- Backs a door opening in a 3 mm ABS body panel; a flush door is pulled off by hand to reach two drain taps.
- Datum: centre of the opening, on the panel's inner face.
- Opening: 66 wide, 196 high. Door: 64.8 × 194.8 × 3, its outside flush with the panel.
- The door carries two magnets, 8 mm across and 3 thick, on its back at 84 above and below the datum. Each needs an equal partner.
- Taps at x ±14, with handles reaching out to x ±27, begin 12 behind the panel.
- On the panel's inner face, the frame of a window begins 99.5 above the datum; the panel ends 112 below it.
- A 14 mm hose with a 10 mm bore is led out at x −14. Its bore must lie wholly below the floor of the basin it drains, which is 81 below the datum.
- Occasional drips; hand forces only.
- 300 a year.

The panel is ABS, so an ABS frame can be solvent-cemented to it. It is flat, and is routed from 8 mm sheet, which stays clear of the taps at 12 mm. A laser would melt ABS of this thickness and give off poisonous fumes; a 6 mm cutter gets into every inside corner, and mills the magnets' pockets in the same clamping.

The clear opening is 60 wide, which passes the handles and leaves ledges of about 2.4 mm behind the door's long sides. The outside is 84 wide, so 9 mm on each side is cemented. The top edge stops at 99, 0.5 below the window's frame.

Bars at top and bottom carry the magnets. Their pockets are milled 6 mm deep: the frame's magnet fills the lower half and the door's enters the upper, so the door still closes flush.

The hose decides the lower bar. A notch 22 wide goes down to 98 below the datum. A hose lying in it has the top of its bore at 86, below the basin's floor at 81, so the basin can run empty. The bar is extended downward to keep 9 mm under the notch. The notch cuts about 1 mm into the lower pocket's side, which a glued magnet tolerates.

The model, in build123d:

```python
"""Door frame. Cemented behind the opening at z = 0: ledges for the door, and two bars. In each lies a magnet, with room over it for the door's.
In the notch of the lower bar the drain hose lies below the basin's floor."""

from build123d import *

DOOR = (66, 196)
DOOR_MAGNET = 84
DRAIN_X = 14
MAX_Z = (Align.CENTER, Align.CENTER, Align.MAX)
DOOR_FRAME, DOOR_FRAME_OPENING, MAGNET_POCKET = (DOOR[0] + 18, DOOR[1] + 2, 8), (DOOR[0] - 6, 2 * DOOR_MAGNET - 18), (8.2, 6)
SILL_BAR, SILL_NOTCH = 8, 22

with BuildPart() as part:
    with BuildSketch():
        with Locations((0, -SILL_BAR / 2)):
            RectangleRounded(DOOR_FRAME[0], DOOR_FRAME[1] + SILL_BAR, 4)
        RectangleRounded(*DOOR_FRAME_OPENING, 4, mode=Mode.SUBTRACT)
        with Locations((-DRAIN_X, 0)):
            RectangleRounded(SILL_NOTCH, DOOR[1] / 2, 4, align=(Align.CENTER, Align.MAX), mode=Mode.SUBTRACT)
    extrude(amount=-DOOR_FRAME[2])
    with Locations((0, -DOOR_MAGNET), (0, DOOR_MAGNET)):
        Cylinder(MAGNET_POCKET[0] / 2, MAGNET_POCKET[1], align=MAX_Z, mode=Mode.SUBTRACT)

result = part.part
```
